We need 4,000 a year of the piece that joins a joint servo to the tube of a robot's forearm. From the joint's axis, x along the forearm and z up, the servo's case runs to x = 35.1, is 24.7 mm deep about the axis and has side faces at y = ±16. At z = 10.25 it offers M2 threads at x = 8.3 and 29 on the horn's side, and at 8.3 and 32.75 on the other. Panels stand 1.5 mm proud of both sides: up to z = 6.9 by the horn, and up to 9.2 between x = 17.5 and 30.2 opposite, where plugs also enter a well at x = 11.5 to 17.1, up to z = 9.5. A clamp block for the tube lies with its top at z = 13.5, x = 42.3, and takes M3 screws at y = ±11. A fork swings past with inner faces at y = ±18.85, carried by the horn and, opposite, an idler disc, both 19.2 mm across, which turn about the axis beside the case. Two elastic bands pull towards the joint at y = ±5. The stall torque is 2.94 N m.

Servo and clamp can both hang from one plate above them, with a short flange down each side for the servo's screws. That is a shallow channel in 1.5 mm 5052-H32, laser cut and folded, 32.3 mm wide inside for a 32 mm case.

The flanges reach down only to z = 7.1, so they stay above the horn-side panel. On the other side a cut-out rises to 9.4 mm for the taller panel and to 10.3 mm for the plugs.

The four M2 screws take the stall torque as couples along the case: 2,940/(20.7 + 24.45) = 65 N each. Only 18.85 − 17.65 = 1.2 mm separates the flanges from the fork, less than a screw head, so the holes are countersunk. They lie beside the bends and are drilled after folding.

The top plate runs on to x = 50.5 over the clamp, with two 3.2 mm holes, and has two T-shaped hooks cut into it for the bands.

CAD program (OpenSCAD, mm):

```openscad
// Forearm bracket.

$fn = 96;

T = 1.5;
BEND_R = T;  // every bend's radius is its sheet's thickness, the least that 5052-H32 bears
BEND = BEND_R + T;
M2_HOLE = 2.2;
M3_HOLE = 3.2;
M2_SINK = 3.8;
SERVO_FACE = 16;
BACK_PANEL = [17.5, 30.2];
CASE_HOLE_Y = 10.25;
NEAR_HOLE = 8.3;
FRONT_HOLE = 29;
BACK_HOLE = 32.75;
PORT_X = 14.3;
HORN_ROOM = 10.3;  // radius that brackets leave round a horn
FORK_PLAY = 0.3;
CASE_FORK = SERVO_FACE + FORK_PLAY / 2;
PANEL_SLOT = 7.1;  // height of the flanges' lower edge, just above the panel on the horn's side
// T hooks
HOOK_PITCH = 10;
HOOK_NECK = 3.4;
HOOK_HEAD = [8.6, 2.6];
HOOK_GAP = 1.4;
BRACKET_TOP = 15;
BRACKET_NEAR = 5.5;
BRACKET_FAR = 50.5;
BRACKET_FLANGE = 45.5;
BRACKET_HOOK = [27.5, 5.5];
// flanges clear the servo's back panel and its plugs
BACK_SLOT = 9.4;
PORT_SLOT = 10.3;
CLAMP_X = 42.3;
CLAMP_SCREW_Y = 11;
SIDES = [1, -1];

half = CASE_FORK - BEND_R;
crease = BRACKET_TOP - BEND;
eps = 0.01;

function unit(v) = v / norm(v);

// Points of the arc that rounds corner p between its neighbours a and b.
function rounded(a, p, b, r) =
    r == 0 ? [p] :
    let (
        u = unit(a - p),
        v = unit(b - p),
        angle = acos(u * v) / 2,
        centre = p + unit(u + v) * r / sin(angle),
        from = p + u * r / tan(angle) - centre,
        start = atan2(from.y, from.x),
        turn = (180 - 2 * angle) * sign(cross(v, u)),
        n = ceil($fn * abs(turn) / 360)
    )
    [for (i = [0:n]) centre + r * [cos(start + turn * i / n), sin(start + turn * i / n)]];

function xy(c) = [c[0], c[1]];

// A polygon; a corner is [x, y, radius].
module shape(corners) {
    n = len(corners);
    polygon([
        for (i = [0:n - 1])
            each rounded(xy(corners[(i + n - 1) % n]), xy(corners[i]), xy(corners[(i + 1) % n]), corners[i][2])
    ]);
}

// Corners on the +y side, followed by their mirror images.
function both(corners) = concat(
    corners,
    [for (i = [len(corners) - 1:-1:0]) [corners[i][0], -corners[i][1], corners[i][2]]]
);

// A rectangle between two x and two y.
module span(x0, x1, y0, y1, radius = 0) {
    shape([[x0, y0, radius], [x1, y0, radius], [x1, y1, radius], [x0, y1, radius]]);
}

// The cut that frees T hooks that grow from x = root, one at each y.
module hooks(root, neck, centres) {
    head_w = HOOK_HEAD[0];
    head_l = HOOK_HEAD[1];
    edge = head_w / 2 + HOOK_GAP;
    difference() {
        span(root, root + neck + head_l + HOOK_GAP, min(centres) - edge, max(centres) + edge, 0.8);
        for (y = centres) {
            span(root - 1, root + neck + eps, y - HOOK_NECK / 2, y + HOOK_NECK / 2);
            span(root + neck, root + neck + head_l, y - head_w / 2, y + head_w / 2, 0.6);
        }
    }
}

module plate() {
    translate([0, 0, BRACKET_TOP - T])
        linear_extrude(T)
            difference() {
                shape(both([
                    [BRACKET_FAR, half - 3, 1],
                    [BRACKET_FAR - 3, half, 1],
                    [BRACKET_NEAR, half, 0],
                    [BRACKET_NEAR, half - 2, 0.8],
                    [BRACKET_NEAR + 2.5, half - 4.5, 1]
                ]));
                hooks(BRACKET_HOOK[0], BRACKET_HOOK[1], [HOOK_PITCH / 2, -HOOK_PITCH / 2]);
                for (j = SIDES)
                    translate([CLAMP_X, j * CLAMP_SCREW_Y])
                        circle(d = M3_HOLE);
            }
}

// Section across the sheet, with bends of radius r about both creases.
module bends(r) {
    hull()
        for (y = [-half, half], z = [0, crease])
            translate([y, z])
                circle(r);
}

module folded_sheet() {
    rotate([90, 0, 90])
        linear_extrude(BRACKET_FAR)
            difference() {
                bends(BEND);
                bends(BEND_R);
            }
}

// Outline of a flange and its bend, seen from the side.
module flange_outline(j) {
    difference() {
        shape([
            [BRACKET_NEAR, BRACKET_TOP + 1, 0],
            [BRACKET_NEAR, PANEL_SLOT, 0],
            [BRACKET_FLANGE - 6.5, PANEL_SLOT, 1],
            [BRACKET_FLANGE, crease, 0],
            [BRACKET_FLANGE, BRACKET_TOP + 1, 0]
        ]);
        circle(HORN_ROOM);
        if (j < 0) {
            span(PORT_X - 2.8, BACK_PANEL[1] + 0.3, 0, BACK_SLOT, 0.5);
            span(PORT_X - 2.8, PORT_X + 3, 0, PORT_SLOT, 0.5);
        }
    }
}

module flange(j) {
    intersection() {
        folded_sheet();
        // reaches a little way into the plate
        translate([0, j * CASE_FORK, 0])
            rotate([90, 0, 0])
                linear_extrude(2 * T + 1, center = true)
                    flange_outline(j);
    }
}

// Countersunk M2 hole that goes up from z = 0.
module sink_hole() {
    translate([0, 0, -eps]) {
        cylinder(d = M2_HOLE, h = T + 2 * eps);
        cylinder(r1 = M2_SINK / 2 + eps, r2 = 0, h = M2_SINK / 2 + eps);
    }
}

// the servo's horn is on the +y side
module forearm_bracket() {
    difference() {
        union() {
            plate();
            for (j = SIDES)
                flange(j);
        }
        for (j = SIDES, x = [NEAR_HOLE, j > 0 ? FRONT_HOLE : BACK_HOLE])
            translate([x, j * (CASE_FORK + T), CASE_HOLE_Y])
                rotate([j * 90, 0, 0])
                    sink_hole();
    }
}

forearm_bracket();
```
